One push button starts, stops and changes the speed of a turntable. The switch is on a circuit board well below the deck, with small lamps beside it. This piece joins finger and switch, and shows the lamps' light on top.

Heights are from the deck's underside, in mm, all on one vertical axis:

- Switch plunger: 3.5 across, top at −11.4, travel 0.25. Its own spring returns it.
- Deck, in three sheets bonded round this piece: hole 10.8 from 0 to 6, hole 14.3 from 6 to 12, hole 6.4 from 12 to 18.
- The top should stand 5 to 8 above the deck.
- It must not fall out when the deck is turned over, nor press on the switch by its weight.
- A finger's push of a few newtons.

Yearly need: 400.

The light has to travel through the piece, so it is clear acrylic, turned from rod and polished.

Its 6 mm stem runs in the deck's 6.4 mm hole, which guides it at the top, and ends 6.5 mm above the deck with a rounded edge. Below the top sheet the body widens to 9.5 mm to gather more of the lamps' light. It has 0.65 mm of room all round in its hole, which limits how far the button can lean. A 4 mm nose rests on the switch's plunger.

A 13 mm flange, 2 mm thick, lies in the middle sheet's pocket. It can't pass the hole above or the one below, so the button is captive once the sheets are bonded. There is 2 mm free above and below it, far more than the 0.25 mm stroke, so the switch and not the flange ends the push. The piece weighs about 2.4 g, too little to work the switch.

The part in CadQuery (millimetres):

```python
"""Button."""

import cadquery as cq

LAYER = 6
PLINTH_Z = 42
BUTTON_D = 6
BUTTON_TOP = 66.5
BUTTON_BODY = 9.5
BUTTON_FLANGE = 13
BUTTON_FLOAT = 2
TRAY_Z = 18
BOARD_T = 1.6
BOARD_Z = TRAY_Z + 6
SWITCH_H = 5
BUTTON_Z = BOARD_Z + BOARD_T + SWITCH_H


def rod(d, low, high):
    """A round length on the z axis."""
    return cq.Workplane("XY", origin=(0, 0, low)).circle(d / 2).extrude(high - low)


nose, shoulder = BUTTON_Z - PLINTH_Z, 2 * LAYER - BUTTON_FLOAT
button = (
    rod(BUTTON_D, shoulder, BUTTON_TOP - PLINTH_Z)
    .faces(">Z")
    .edges()
    .fillet(1)
    .union(rod(BUTTON_FLANGE, LAYER + BUTTON_FLOAT, shoulder))
    .union(rod(BUTTON_BODY, nose + 1, shoulder))  # it gathers the speed lamps' light
    .union(rod(4, nose, nose + 1))
)

result = button
```
